This terminal joins a transformer's supply wire to its winding, carrying up to 116 A when a 240 V supply sags by 10%, and 2,000 are needed a year. It sits on an insulating channel, open upwards, 24 mm wide and 11 mm deep inside and 30 mm outside, with a 16 mm wide packer along its middle and an M6 bolt through both; from that bolt's axis at the channel's top, a wire lug with a flat back 18 mm wide and 36 mm long bolts on 35 mm in front and 42 mm up, its M6 hole 9 mm below its upper end, and the winding's 9.5 x 3 mm aluminium strip arrives from above 24 mm behind. Earthed steel lies 41.5 mm behind the axis and 51 mm to one side, and must stay 12.7 mm from bare live metal, even when someone tugs the wire with 100 N, 44.5 mm in front of the axis.

An angle suits a lug that stands upright in front and a lead that comes down behind. The base is 4 mm thick and ends 28 mm behind the bolt, which leaves a nominal 13.5 mm to the earthed steel, to be gauged at assembly because play in the holes can use up the margin. The upright is 56 mm high, so the lug's whole back lies against it.

One bolt alone would let a sideways tug swing the terminal towards earth. Two ribs under the base, 23.4 mm across, drop 6 mm into the 24 mm channel either side of the packer and stop that. A downward tug bends the base at the channel's front edge: 100 N x 29.5 mm on 112 mm³ is 26 MPa, well within 6101-T6.

At a bolt hole 35.4 x 4 = 142 mm² remains, or 0.8 A/mm² at 116 A. Aluminium lets the winding's own strip be welded on directly. Ribs and angle are one extruded section, sawn 42 mm wide and drilled with two 6.6 mm holes. Tin keeps the bolted contact sound, and the weld spot is masked.

The model, in OpenSCAD:

```openscad
// Primary terminal.

$fn = 96;

M6_CLEAR = 6.6;
ANGLE_T = 4;  // wall of the extruded terminals
RAIL_W = 30;
RAIL_T = 3;
TERMINAL_W = 42;
TERMINAL_BASE = 63;
TERMINAL_FACE = 35;
KEY_T = 3;
KEY_H = 6;
KEY_PLAY = 0.3;
H_HEIGHT = 56;
H_HOLE = 42;
eps = 0.01;

// An angle with two ribs under it, which key it in the rail's channel against turning.
module terminal_section(height) {
    front = -TERMINAL_FACE;
    back = TERMINAL_BASE - TERMINAL_FACE;
    key = RAIL_W / 2 - RAIL_T - KEY_PLAY;
    ribs = [
        for (y = [-key, key - KEY_T])
            each [[y, 0], [y, -KEY_H], [y + KEY_T, -KEY_H], [y + KEY_T, 0]]
    ];
    polygon([
        [front, 0],
        each ribs,
        [back, 0],
        [back, ANGLE_T],
        [front + ANGLE_T, ANGLE_T],
        [front + ANGLE_T, height],
        [front, height]
    ]);
}

module angle(height, hole_z, hole_d) {
    difference() {
        rotate([90, 0, 90])
            linear_extrude(height = TERMINAL_W, center = true)
                terminal_section(height);
        translate([0, 0, -eps])
            cylinder(h = ANGLE_T + 2 * eps, d = M6_CLEAR);
        translate([0, -TERMINAL_FACE - eps, hole_z])
            rotate([-90, 0, 0])
                cylinder(h = ANGLE_T + 2 * eps, d = hole_d);
    }
}

angle(H_HEIGHT, H_HOLE, M6_CLEAR);
```
